- Keeps legs and hand trolleys away from the end of a floor track on which a heavy carriage runs.
- It is joined to the outer face of an upright steel plate, 740 mm wide, at a height of 345 mm above the floor. The plate reaches from 215 to 375 mm there.
- Four M16 socket screws hold the plate. Their heads lie in one row 290 mm above the floor, up to 250 mm from the middle, and must stay open to a key from in front.
- It may stand out no more than 200 mm from the plate.
- Load: 1.5 kN at its middle, from a person stepping on it or a trolley pushed against it.
- Nothing sharp where people pass.
- Wet floor, stone slurry, painted.
- Yearly need: 200.

A bent round tube has no edges to catch a shin, sheds slurry and needs only two bends. I take 40 × 4 mm S235 tube, which welds straight onto the plate.

The hoop is 680 mm wide between centrelines, so both feet land fully on the 740 mm plate. It stands 125 mm out to the centreline, 145 mm overall. The bends have a radius of 80 mm, twice the tube's diameter, which an ordinary mandrel bender makes without creasing the wall.

Taken as a simple beam between its legs, the front run sees 1,500 × 680 / 4 = 255 N m. The tube's section modulus is 3,710 mm³, so the stress is 69 MPa, well under the steel's 235.

At 345 mm height the tube's underside is 325 mm up. The screw heads end at about 302, and the key goes in beneath the hoop.

The part in OpenSCAD (millimetres):

```openscad
// End guard. x runs out from the plate's outer face; z = 0 is the tube's centreline, 345 mm above the floor.

$fn = 192;

GUARD_D = 40;
GUARD_WALL = 4;
GUARD_W = 680;
GUARD_OUT = 125;
GUARD_R = 80;

eps = 0.01;

// A solid round bar along the guard's centreline; over lengthens its two open ends.
module bent_bar(d, over = 0) {
    for (side = [0, 1])
        mirror([0, side, 0]) {
            translate([-over, GUARD_W / 2, 0])
                rotate([0, 90, 0])
                    cylinder(d = d, h = GUARD_OUT - GUARD_R + over + eps);
            translate([GUARD_OUT - GUARD_R, GUARD_W / 2 - GUARD_R, 0])
                rotate_extrude(angle = 90)
                    translate([GUARD_R, 0])
                        circle(d = d);
        }
    translate([GUARD_OUT, 0, 0])
        rotate([90, 0, 0])
            cylinder(d = d, h = GUARD_W - 2 * GUARD_R + 2 * eps, center = true);
}

difference() {
    bent_bar(GUARD_D);
    bent_bar(GUARD_D - 2 * GUARD_WALL, over = 1);
}
```
